Cover for either side of a warehouse robot, opened by hand for service.

- Datum: x outwards from the robot's middle, y along it from mid-length, z from the floor.
- It hangs between steel walls at y ±396, on two 6 mm pins at x 383, z 64. The pins reach 8 mm in from the walls to their heads, 10 mm wide and 4.5 mm high, with a 1.6 mm washer on each. It drops until its top edge lies on the floor.
- Foam at x 372, z 288 to 300, 4.5 thick, is pressed to 3.
- Two bought push-button latches, necks 16 mm, sit 25 mm in from the walls at z 201.5.
- A safety scanner looks along the side at z 201.5. Leave x 380 outwards free there, 18 mm up and down, but for latch heads and a light strip. The strip's 8 mm socket points inwards at y −335, z 211.5.
- Room: z 50 to 297, x up to 430. Behind the hatch, a wheel hub and a lever's knob reach out to x 387, between z 80 and 120 on a level floor, and between z 70 and 130 as the wheel rides up and down.
- Knocks from feet and trolleys.
- 1,200 a year.

The scanner's view shapes this part: a slot 36 mm high runs the full length, with its back wall at x 380. Above and below it the face stands out to x 400.

I mould it in PC-ABS, a tough plastic for knocks, as a tray 787 x 244 x 25 mm with 3 mm walls. The folds of the slot stiffen the long face. Everything opens along one direction, with 1° draft, so the mould needs no side cores. The latch holes (16.5) and the socket hole (8.6) lie along that direction. The two 6.3 mm pivot holes lie across it and are drilled afterwards.

The ends stop 2.7 mm short of the steel walls, which leaves room for the 1.6 mm washers. The rim ends at x 375, 3 mm from the foam's seat. When the hatch lies open, its lower lip stands at z 74, 6 mm under the wheel hub on a level floor; with the wheel in a hollow, the two can touch. Both sides of the robot take the same part, turned round, so one mould serves.

The model, in CadQuery:

```python
"""Side hatch. Here y points outwards, as the brief's x does, and x runs along the robot, against the brief's y."""

from math import radians, tan
import cadquery as cq

SEAM_Y = 396
SKIRT_Z, SLOT_LOW, SLOT_HIGH, COVER_TOP = 52, 183, 220, 296
SCAN_Z = (SLOT_LOW + SLOT_HIGH) / 2
WALL, DRAFT, EDGE_R = 3, 1, 4
SIDE_FACE, SIDE_SLOT, SIDE_RIM, SIDE_HALF = 400, 380, 375, 393.3
SMALL_HOLE = 16.5
LATCH_IN = 25
STRIP_Z = 215
SIDE_STRIP = 350
STRIP_LEAD = 15
SOCKET_D = 8
SOCKET_DROP = 3.5
HINGE_Z = 64
SIDE_HINGE = 383
HINGE_HOLE = 6.3


def hatch_skin(half, rim, slot, face, inset=0):
    """A tray from its rim out to its face, with the waist slot across it."""
    outline = (
        cq.Sketch()
        .rect(COVER_TOP - SKIRT_Z - 2 * inset, 2 * (half - inset))
        .vertices()
        .fillet(5.5 - inset)
    )
    tray = (
        cq.Workplane("ZX", origin=(0, rim, (SKIRT_Z + COVER_TOP) / 2))
        .placeSketch(outline)
        .extrude(face - rim - inset, taper=DRAFT)
        .faces(">Y")
        .edges()
        .fillet(EDGE_R - inset)
    )
    flare = (face + 1 - slot + inset) * tan(radians(DRAFT))
    low, high = SLOT_LOW + 0.5 - inset, SLOT_HIGH - 0.5 + inset
    waist = (
        cq.Sketch()
        .polygon([
            (slot - inset, low),
            (face + 1, low - flare),
            (face + 1, high + flare),
            (slot - inset, high),
            (slot - inset, low),
        ])
        .vertices("<X")
        .fillet(1 + inset)
    )
    return tray.cut(
        cq.Workplane("YZ", origin=(-half - 1, 0, 0)).placeSketch(waist).extrude(2 * half + 2)
    )


SIDE_HATCH = (SIDE_HALF, SIDE_RIM, SIDE_SLOT, SIDE_FACE)


def slot_holes(slot, keeper, strip):
    floor = cq.Workplane("XZ", origin=(0, slot, 0))
    latches = (
        floor.pushPoints([(s * (keeper - LATCH_IN), SCAN_Z) for s in (-1, 1)])
        .circle(SMALL_HOLE / 2)
        .extrude(WALL)
    )
    socket = (
        floor.pushPoints([(strip - STRIP_LEAD, STRIP_Z - SOCKET_DROP)])
        .circle((SOCKET_D + 0.6) / 2)
        .extrude(WALL)
    )
    return latches.union(socket)


part = (
    hatch_skin(*SIDE_HATCH)
    .cut(hatch_skin(*SIDE_HATCH, WALL))
    .cut(slot_holes(SIDE_SLOT, SEAM_Y, SIDE_STRIP))
)
for side in (-1, 1):
    part = part.cut(
        cq.Workplane("YZ", origin=(side * SIDE_HALF, SIDE_HINGE, HINGE_Z))
        .circle(HINGE_HOLE / 2)
        .extrude(-side * 2 * WALL)
    )

result = part
```
